The top of a rectangular cloth bellows has to be held against the underside of a 2 mm steel floor. The bellows' top cuff is 1 mm cloth, 512 × 436 mm outside, with an opening of 476 × 400 mm, so an 18 mm border runs round it. From the centre, the floor has 5.2 mm holes at (±245, ±140) and (±140, ±207), two to each side, and nuts can only be reached from above. Design the backing that presses the border up from inside the bellows, for 300 machines a year. The whole bellows weighs 0.65 kg and rocks 19° each way.

The backing spreads the pull of two fixings along a soft edge, so a flat strip does it: S235, 3 mm thick, 340 mm long and 15 mm wide. The width suits the 18 mm border and stays 3.5 mm inside the cuff's outer edge.

Four strips nest closely on the sheet, about 200 cm² in all. A closed ring would need a blank of over 2,000 cm², and would be awkward to get through the opening.

Two 4 mm holes, 280 mm apart, take pressed-in studs that point up through cloth and floor. With studs fixed in the strip, and the strip glued to the cloth before the floor goes on, nobody has to hold a screw head or the strip inside the closed bellows. The strip runs 30 mm past each stud to press the cloth towards the corners, and stops short of them.

The outline is laser-cut. The stud holes are drilled in a jig, since the studs are pressed in.

CAD program (CadQuery, mm):

```python
"""Upper bellows frame. One of four strips, which go in through the cuff's opening.

The origin is the middle of the strip's underside, not the centre of the floor; the studs point to +Z.
"""

import cadquery as cq

UPPER_FRAME = (340, 15, 3)
UPPER_SPAN = 280
UPPER_STUD = (4, 16)


def pair(span):
    return (-span / 2, span / 2)


result = (
    cq.Workplane("XY")
    .box(*UPPER_FRAME, centered=(True, True, False))
    .faces(">Z")
    .workplane(origin=(0, 0, 0))
    .pushPoints([(x, 0) for x in pair(UPPER_SPAN)])
    .hole(UPPER_STUD[0])
)
```
